Each wheel of an orchard vehicle hangs on a leg that reaches over the tyre and down its inner side. The leg has a 9.5 mm load plate, 170 mm wide, with a 6.35 mm rib along each edge; this part closes it on the outside. With x inboard from the kingpin and z up from the ground, the ribs' outer edges run level at z 603.5 from x −80 to 85, slope to (157.5, 567), then drop straight; their corners have a 16 mm radius. A 130 mm kingpin flange passes through at x = 0, and the bearing housing above begins at z 615. A 250 mm motor ring stands round the wheel axis at z 270. The worst wheel load is 10.8 kN, at x = −13. Mud and stones strike it. Yearly need: 160.

The load plate cannot do the job alone. The wheel load acts about 162 mm from the upright part of the leg and makes 1.75 kN·m; on 170 × 9.5 mm that is some 680 MPa. With a 6.35 mm skin set 12 mm off the plate, the section modulus rises to about 18 cm³ and the stress falls to 97 MPa.

The skin is therefore a structural S355 plate, laser-cut and folded twice. It is as wide as the leg, and its 16 mm inside radius follows the ribs. On top it ends at z 609.9, 5 mm under the bearing housing.

A 130.2 mm hole lets the kingpin's flange through, so that the pin can be welded to the skin as well as to the plate below. The lower end is cut to an arc of 250.2 mm diameter. It meets the motor ring along a curved seam, and the ring takes over the stiffening from there.

The part in OpenSCAD (millimetres):

```openscad
// Leg skin.

$fn = 360;

T6 = 6.35;
T10 = 9.53;
SLIP = 0.2;  // play of a piece that is welded into a hole
WHEEL_D = 584;
TYRE_SAG = 22;  // all heights are those of the laden machine, whose tyres give by this much
WHEEL_Z = WHEEL_D / 2 - TYRE_SAG;
KING_FLANGE_D = 130;
TYRE_ROOM = 20;  // over the crown, for growth and mud
LEG_Z = WHEEL_Z + WHEEL_D / 2 + TYRE_ROOM;
LEG_U = 136;
LEG_LINE = [[-80, LEG_Z], [80, LEG_Z], [LEG_U, LEG_Z - 28], [LEG_U, WHEEL_Z - 130]];  // underside of the load plate, inboard from the kingpin
LEG_W = 170;
LEG_GAP = 12;
SKIN_R = 16;
DRIVE_U = LEG_U + T10;
RING_D = 250;
RING_L = 76;
LEG_SKIN = T10 + LEG_GAP;
eps = 0.01;

// The area within the leg line, moved out to the skin, with its bends rounded.
// gap is the distance from the skin's inner face.
module within_skin(gap = 0) {
    offset(r = SKIN_R + gap)
        offset(delta = LEG_SKIN - SKIN_R)
            polygon(concat(LEG_LINE, [[LEG_LINE[0][0], LEG_LINE[3][1]]]));
}

// Section of the bent sheet, from the kingpin's end down to the wheel's axis.
module bent_section() {
    intersection() {
        difference() {
            within_skin(T6);
            within_skin();
        }
        translate([LEG_LINE[0][0], WHEEL_Z])
            square([2 * LEG_U, LEG_Z]);
    }
}

difference() {
    rotate([90, 0, 0])
        linear_extrude(LEG_W, center = true)
            bent_section();
    translate([0, 0, LEG_Z + LEG_SKIN - eps])
        cylinder(d = KING_FLANGE_D + SLIP, h = T6 + 2 * eps);
    translate([DRIVE_U, 0, WHEEL_Z])
        rotate([0, 90, 0])
            cylinder(d = RING_D + SLIP, h = RING_L);
}
```
